- Task: cover a motor's open power connector in storage and transport, and come off by hand without a tool.
- Datum: the top of the connector's base, about 27.3 × 17.8 mm.
- Shroud: rises 4.3 mm from the middle of the base. It is 15.6 × 11.6 mm outside, with 1.7 mm corners and 1° of draft.
- Arch: on one long side of the shroud a half ring of 4.2 mm radius stands out by 0.6 mm.
- Screws: four heads, up to 3.5 mm across, stand 0.3 mm above the base on a pattern of 23.2 × 13.7 mm.
- Height: at most 10 mm above the base.
- Conditions: dust, knocks and vibration in a carton. It needn't be watertight.
- Yearly need: 20,000.

A cap that holds by grip alone has to stretch, so it is injection-moulded in TPE. No clip or screw is needed.

The cavity is 15.3 × 11.3 mm, 0.15 mm a side smaller than the shroud, and has the same 1° of draft. At 4.4 mm deep it lets the brim reach the base before the roof touches the shroud. The roof is 2 mm thick in the middle and takes knocks.

The brim, 28 × 18.4 × 2 mm, covers the whole base and gives fingers an edge to pull. Four recesses, 3.7 mm across and 0.5 mm deep, clear the screw heads; without them the brim would rock on the heads. A relief 9 mm wide makes room for the arch.

Above the brim the body narrows to a crown of 12.5 × 7.5 mm at 6.4 mm. Every recess opens downward, so a two-plate mould with one core forms the cap without slides.

The model, in CadQuery:

```python
"""Power cap."""

import cadquery as cq

EDGE = 0.3
POWER_BASE = (27.5, 18, 5)
POWER_SHROUD = (15.6, 11.6, 9.3)
POWER_SCREWS = (23.2, 13.7)
POWER_ARCH = (4.2, 2.3, 0.6)  # radii and height of the arch on the shroud's front, flattened to lie under the cap
POWER_CAP = ((28, 18.4, 2), (19.6, 15.4), (17.4, 13.6, 5.3), (12.5, 7.5, 6.4))  # brim, foot, shoulder, crown
SOCKET_R = 2
MOULD_DRAFT = 1
CAP_R, CAP_RECESS = 0.7, (3.7, 0.5)  # radius of the cap's shoulder; room for the screw heads
GRIP = 0.15


def pad(length, width, r, z=0):
    return cq.Sketch().rect(length, width).vertices().fillet(r).reset().moved(cq.Location((0, 0, z)))


def cap(size, shroud, base):
    brim, foot, shoulder, crown = size
    body = (
        cq.Workplane("XY")
        .placeSketch(pad(*brim[:2], SOCKET_R - 0.5))
        .extrude(brim[2], taper=MOULD_DRAFT)
        .faces(">Z")
        .edges()
        .fillet(0.4)
    )
    dome = (
        cq.Workplane("XY")
        .placeSketch(
            pad(*foot, 1.8, brim[2]),
            pad(*shoulder[:2], 1.4, shoulder[2]),
            pad(*crown[:2], 0.8, crown[2]),
        )
        .loft(ruled=True)
    )
    rim = cq.selectors.BoxSelector(
        (-brim[0], -brim[1], shoulder[2] - 0.01), (brim[0], brim[1], shoulder[2] + 0.01)
    )
    body = body.union(dome).edges(rim).fillet(CAP_R)
    socket = (
        cq.Workplane("XY")
        .placeSketch(pad(shroud[0] - 2 * GRIP, shroud[1] - 2 * GRIP, 1.7))
        .extrude(shroud[2] - base[2] + 0.1, taper=MOULD_DRAFT)
    )
    return body.cut(socket)


recesses = (
    cq.Workplane("XY")
    .rarray(*POWER_SCREWS, 2, 2)
    .circle(CAP_RECESS[0] / 2)
    .extrude(CAP_RECESS[1], taper=MOULD_DRAFT)
)
relief = (
    cq.Workplane("XY", origin=(0, POWER_SHROUD[1] / 2, 0))
    .placeSketch(pad(2 * (POWER_ARCH[0] + EDGE), 2 * (POWER_ARCH[2] + 0.1), EDGE))
    .extrude(POWER_SHROUD[2] - POWER_BASE[2] + 0.1, taper=MOULD_DRAFT)
)

result = cap(POWER_CAP, POWER_SHROUD, POWER_BASE).cut(recesses).cut(relief)
```
